An air hammer's barrel needs a cover round it that leads spent air forward, away from the hand, and closes the front of the housing. Measure forward from the housing shoulder on which the cover's rear face lands.

The housing's male thread, M45 × 1.5, reaches 14 mm. Ahead of it sits a steel ring, 43 mm outside, to 18 mm. Next comes a rubber tube, 43.5 mm outside and 38.5 mm inside, which must be held between that ring and a floor at 26 mm. An idle blow pushes about 600 N through the rubber into the cover.

The barrel is 36 mm in diameter and slides 5 mm back. It exhausts through 7 mm holes on both sides, at 33 and 53 mm. The cover gets oily air from inside and workshop knocks from outside. We need 20,000 a year.

Twenty thousand a year pays for a die, so the cover is die cast in A380 along its own axis, then faced, bored, threaded and powder coated.

It is 68 mm long, which carries it 11.5 mm past the edge of the front exhaust holes. The bore widens from 37.8 mm at the floor to 39.6 mm at the mouth. The gap round the barrel therefore grows from 0.9 to 1.8 mm towards the way out, and the core draws freely.

A 43.5 mm pocket holds the ring and the rubber. Its floor, at 26 mm, takes the 600 N. The thread runs 16 mm deep, past the end of the housing's, so the rear face lands first.

Outside, the cover tapers from 51 mm at the rear to 42.5 mm at the front. The 72 shallow grooves run along the pull and need no slides. Under them, at least 2.1 mm of wall is left over the thread.

The model, in FreeCAD:

```python
"""Exhaust cover. z runs back from its front end; the housing shoulder lies at z = 68."""

from math import radians, tan

import FreeCAD as App
import Part
from FreeCAD import Vector

SPIGOT_THREAD = 45
PITCH = 1.5
COVER_L, COVER_MOUTH_D, COVER_INSIDE_D = 68, 39.6, 37.8
COVER_OUTLINE = [(42.5, 0), (46.6, 19), (49.2, 38), (50.3, 53), (51, COVER_L)]  # diameter, distance from the front
RIBS, RIB_L, RIB_ROOT_D, RIB_GAPS, RIB_DRAFT = 72, 34, 49.6, (0.3, 0.75), 0.6
COVER_THREAD_L, COVER_POCKET_D, COVER_POCKET_L = 16, SPIGOT_THREAD - PITCH, 26


def cover_outside():
    outline = [Vector(d / 2, 0, z) for d, z in COVER_OUTLINE]
    curve = Part.BSplineCurve()
    curve.interpolate(outline)
    ends_and_axis = Part.makePolygon([outline[-1], Vector(0, 0, COVER_L), Vector(0, 0, 0), outline[0]])
    profile = Part.Face(Part.Wire([curve.toShape()] + ends_and_axis.Edges))
    body = profile.revolve(Vector(0, 0, 0), Vector(0, 0, 1), 360)
    front = min(body.Faces, key=lambda face: face.CenterOfMass.z)
    body = body.makeFillet(0.8, front.Edges)

    ends = [
        (RIB_ROOT_D / 2, RIB_GAPS[0] / 2, COVER_L),
        (RIB_ROOT_D / 2 - RIB_L * tan(radians(RIB_DRAFT)), RIB_GAPS[1] / 2, COVER_L - RIB_L),
    ]
    flute = Part.makeLoft(
        [
            Part.makePolygon(
                [
                    Vector(r, -w, z),
                    Vector(r, w, z),
                    Vector(r + 1, w + 0.65, z),
                    Vector(r + 1, -w - 0.65, z),
                ],
                True,
            )
            for r, w, z in ends
        ],
        True,
        True,
    )
    flutes = [flute.rotated(Vector(0, 0, 0), Vector(0, 0, 1), 360 * i / RIBS) for i in range(RIBS)]
    return body.cut(flutes)


floor, thread_z = COVER_L - COVER_POCKET_L, COVER_L - COVER_THREAD_L
inside = [
    Part.makeCone(COVER_MOUTH_D / 2, COVER_INSIDE_D / 2, floor),
    Part.makeCylinder(COVER_POCKET_D / 2, thread_z - floor, Vector(0, 0, floor)),
    Part.makeCylinder(SPIGOT_THREAD / 2, COVER_THREAD_L, Vector(0, 0, thread_z)),
]

result = cover_outside().cut(inside)
Part.show(result)
```
